- This frame stands across a foam drone fuselage, behind the battery. It is the pack's rear stop and holds its power socket.
- Datum: centre plane x 0; z 0 lies 2.3 below the hull's foam belly; in mm.
- Battery: 1.3 kg, 64 wide, from z 27 to 105, bearing from ahead. At 4 g it pushes with 51 N.
- Socket: body 21 × 11 centred at z 120, with M3 screws at x ±16.
- Equipment deck behind: two tabs 20 × 3 at x ±25, from z 84 to 87.
- Battery floor ahead: a tenon 30 × 3, from z 24 to 27.
- A 4 mm air hose passes near x −37, z 116.
- Hull outside: half width 52 up to z 48, widening to 65 at z 84; crown at z 195. Keep at least 5 of foam outside the part.
- Dry inside; 1,500 a year.

Everything that meets this frame is flat or a plain tenon, so it is one plate of 3 mm birch plywood, laser cut. It needs no tool, and glue holds it well in foam.

The outline is 110 wide and 129 high and steps in to 86 below, following the hull. Tenon slots have 0.3 of play. The socket's opening is 21.3 × 11.3, between two 3.4 holes.

A 42 × 42 window lightens the lower half. The battery is wider than the window and bears on 11 mm of plywood at each side of it. Two upper windows, 22 × 40 at x ±35, flank the socket; the air hose uses one of them. They leave 6 mm of wood beside the socket's screw holes, where the plug is pushed and pulled.

CAD program (build123d, mm):

```python
"""Front former. It is the battery's rear stop, and carries the battery's socket.
It is drawn flat: y is the height that the brief calls z, and z points forward, from the rear face at 0 to the battery's side at 3."""

from build123d import *

PLY, CUT_PLAY = 3, 0.3  # birch plywood, face grain along each piece; room in a laser-cut seat
FORMER = [(36, 11), (43, 20), (43, 52), (55, 70), (55, 122), (48, 140)]
LOW_WINDOW, LOW_WINDOW_Z, HIGH_WINDOW_Z = (42, 42), 57, 113  # the lower window's size, and the heights of the windows' centres
DECK_Z = 84
TAB_X = 25
TAB_W = 20
FLOOR_Z = 24
FLOOR_TENON = 30
SOCKET = (21, 11)
SOCKET_Z = 120
SOCKET_SCREW_X = 16
CLEAR = {3: 3.4, 4: 4.5}
SIDES = (1, -1)  # left, right


def former_outline(half=FORMER):
    return Polygon(*half, *((-x, z) for x, z in half[::-1]), align=None, mode=Mode.PRIVATE)


def former_frame():
    """The plate with the window under the deck, and the slots for the deck's tabs."""
    with BuildPart() as former:
        with BuildSketch():
            add(former_outline())
        extrude(amount=PLY)
        with BuildSketch():
            with Locations((0, LOW_WINDOW_Z)):
                RectangleRounded(*LOW_WINDOW, 10)
            with Locations([(side * TAB_X, DECK_Z + PLY / 2) for side in SIDES]):
                Rectangle(TAB_W + CUT_PLAY, PLY + CUT_PLAY)
        extrude(amount=PLY, mode=Mode.SUBTRACT)
    return former.part


with BuildPart() as former:
    add(former_frame())
    with BuildSketch():
        with Locations([(side * 35, HIGH_WINDOW_Z) for side in SIDES]):  # the pitot hose passes here
            RectangleRounded(22, 40, 6)
        with Locations((0, FLOOR_Z + PLY / 2)):
            Rectangle(FLOOR_TENON + CUT_PLAY, PLY + CUT_PLAY)
        with Locations((0, SOCKET_Z)):
            Rectangle(SOCKET[0] + CUT_PLAY, SOCKET[1] + CUT_PLAY)
            with GridLocations(2 * SOCKET_SCREW_X, 0, 2, 1):
                Circle(CLEAR[3] / 2)
    extrude(amount=PLY, mode=Mode.SUBTRACT)

result = former.part
```
